- Cross pin in the cam lever that locks a drone's arm. The lever turns on it, and an M6 screw pulls through its middle.
- Datum: the pin's axis and mid-length.
- The lever has two cheeks, from 6.6 to 12 mm either side of mid-length, with a reamed 10 mm bore. The bore opens to 11 mm over the outermost 1.4 mm.
- The screw crosses the axis at a right angle. Its head presses on the pin through disc springs of 12.5 mm outside diameter, which need a flat seat 3 to 4 mm from the axis.
- Pull: 2.7 kN with the lever shut.
- The lever turns 60 degrees by hand and must stay open where it is left.
- The pin may not stand out of the lever.
- Grit, water, pesticide. 100,000 a year.

The screw hole governs this pin. A 6.2 mm hole through a 9.82 mm bar leaves only 1.8 mm on each side at the axis. If the whole 2.7 kN acted at mid-length, the stress there would be about 700 MPa. So I take 420 stainless and harden it to 45 HRC.

It is turned from bar, 22.6 mm long, and ends 0.7 mm inside each of the lever's sides. The springs have 0.35 mm of room at each cheek, and with the play round the screw the lever can slide about 0.5 mm along the pin. A pin of 24 mm, flush with the lever's sides, would then stand out at one end. The shorter one costs no bearing length, as the bore is already wider there. A milled flat, 3.5 mm from the axis and 13.2 mm long, seats the springs between the cheeks.

Two grooves, 7.5 mm across and 2 mm wide, take 1.5 mm O-rings inside the cheeks. The 10 mm bore squeezes them by 0.25 mm, and their drag holds the lever open. They cost bearing length: with the bore's inner edge rounded as below, about 1.6 mm remains in each cheek, loaded to about 85 MPa, which is still low for steel. One end has a 0.5 mm chamfer to start it into the bore.

The leading O-ring is not safe yet. It stands 10.5 mm across, and after the gap it meets the second cheek's 10 mm bore at a plain edge, which can cut it and take away its drag. So I ask the lever's designer to round the bore's inner edge in both cheeks to 0.4 mm and have it smoothed, which opens the edge to 10.8 mm. This must be done, and the rings greased, before the pin is fitted.

The model, in CadQuery, has the pin without its rings:

```python
"""Latch trunnion. The lever turns on it, and the screw's head bears on its flat through disc springs; turning the screw sets the latch."""

import cadquery as cq

SIDES = (1, -1)  # the pin's two ends, along Z
LEVER_W = 24
BARREL_D = 10
LEVER_GAP = 13.2
TRUNNION_SEAT = 3.5

TRUNNION_D, TRUNNION_HOLE = BARREL_D - 0.18, 6.2
TRUNNION_L = LEVER_W - 1.4  # the lever can slide about 0.5 along it, and still covers both ends
GROOVE_D, GROOVE_W, GROOVE_Z = 7.5, 2, 9.3  # for the O-rings whose drag keeps the open lever open

trunnion = (
    cq.Workplane("XY")
    .circle(TRUNNION_D / 2)
    .extrude(TRUNNION_L / 2, both=True)
    .faces(">Z")
    .edges()
    .chamfer(0.5)
)

for s in SIDES:
    groove = (
        cq.Workplane("XY", origin=(0, 0, s * GROOVE_Z - GROOVE_W / 2))
        .circle(BARREL_D / 2)
        .circle(GROOVE_D / 2)
        .extrude(GROOVE_W)
    )
    trunnion = trunnion.cut(groove)

seat = cq.Workplane("YZ", origin=(TRUNNION_SEAT, 0, 0))
trunnion_flat = seat.rect(30, LEVER_GAP).extrude(BARREL_D)
screw_hole = seat.circle(TRUNNION_HOLE / 2).extrude(-BARREL_D)

result = trunnion.cut(trunnion_flat).cut(screw_hole)
```
